- Catches leaks under a pump: up to 250 ml of water, methanol or acetonitrile. The user lifts it out to empty it.
- Positions in mm from the case's left side, its front, and the top of its floor.
- Hose joints overhead lie between x 62 and 258, y 26 and 134.
- Floor: flat. A flange 1.5 high runs along the front, back to y 20. A bulkhead stands at y 160.
- A bridge spans the tray. Its legs are at x 49 and 271, and screw heads hang down to 24 above the floor.
- Way in and out: a front opening from x 51 to 269, with a sill 9 above the floor.
- 200 a year, without a hard tool.

A shallow open dish in a solvent-proof plastic is a natural job for vacuum forming: polypropylene sheet is drawn over a simple plug and trimmed.

The rim is 214 × 141 mm, so it passes the 218 mm opening with 2 mm on each side and reaches under every joint. At 12 mm high, and lifted 10 mm to clear the sill, it stays 2 mm below the screw heads.

The walls lean out by 10°. The tray needs that to leave the plug, and it also helps the fit: the foot stands just behind the front flange while the rim overhangs it, and 0.5 mm remains at the bulkhead.

With walls of 1.7 mm the inside measures about 207 × 134 mm at the bottom and is 10.3 mm deep. That holds about 290 ml to the brim, so 250 ml leaves only 1.4 mm of freeboard, and a sideways tilt of 0.8° spills it. No hand lifts the tray over the sill as level as that. So it catches 250 ml but cannot be lifted out with it, and the screw heads leave no room for a wall high enough to help. The user must first draw off the liquid with a syringe until it stands no more than 5 mm deep, which takes about 110 ml from a full tray. That leaves 5.3 mm of freeboard, enough for a tilt of almost 3°, and even then the tray must be drawn out slowly. A knob in the floor, 5 mm high and close to the front, shows when the liquid is low enough: its top then stands clear. It is hollow below, since the sheet is sucked into a recess in the plug. The designer of the panel that closes the front opening is asked to engrave the steps on its face before the instrument is used, in a field of 160 × 20 mm between the lower screws: "Drip tray: draw off liquid with a syringe until the top of the knob stands out of the liquid, then lift out slowly and level." Merely seeing the knob is not enough, for it also shows through clear liquid. Rounded corners and bottom edges keep the sheet from thinning there.

The part in CadQuery (millimetres):

```python
"""Drip tray. The origin is the middle of its underside, which stands on the floor at x 160, y 89; Y points to the rear."""

from math import radians, tan
import cadquery as cq

TRAY_W, TRAY_L, TRAY_H, TRAY_T, TRAY_R, TRAY_DRAFT = 214, 141, 12, 1.7, 10, 10  # under every hose joint; the foot stands between the front flange and the bulkhead
GAUGE_D, GAUGE_H, GAUGE_Y = 16, 5, -50  # a knob in the floor; the tray may be lifted once its top shows above the liquid


def tray_room(inset):
    """The tray as a solid, or the room that lies inset inside it."""
    shrink = TRAY_H * tan(radians(TRAY_DRAFT)) + inset * tan(radians(45 - TRAY_DRAFT / 2))
    outline = cq.Sketch().rect(TRAY_W - 2 * shrink, TRAY_L - 2 * shrink).vertices().fillet(TRAY_R - shrink)
    return (
        cq.Workplane("XY", origin=(0, 0, inset))
        .placeSketch(outline)
        .extrude(2 * TRAY_H, taper=-TRAY_DRAFT)
        .faces("<Z")
        .edges()
        .fillet(2 * TRAY_T + 0.5 - inset)
    )


lean, on_floor = (TRAY_T + GAUGE_H) * tan(radians(TRAY_DRAFT)), cq.Vector(0, GAUGE_Y, 0)
# the knob, hollow below
knob = cq.Solid.makeCone(GAUGE_D / 2, GAUGE_D / 2 - lean, TRAY_T + GAUGE_H, pnt=on_floor)
hollow = cq.Solid.makeCone(GAUGE_D / 2 - TRAY_T, GAUGE_D / 2 - TRAY_T - lean, GAUGE_H, pnt=on_floor)
above = cq.Workplane("XY", origin=(0, 0, TRAY_H)).box(2 * TRAY_W, 2 * TRAY_L, 2 * TRAY_H, centered=(True, True, False))

tray = (
    tray_room(0)
    .cut(tray_room(TRAY_T))
    .union(cq.Workplane(obj=knob))
    .cut(cq.Workplane(obj=hollow))
    .cut(above)
)

result = tray
```
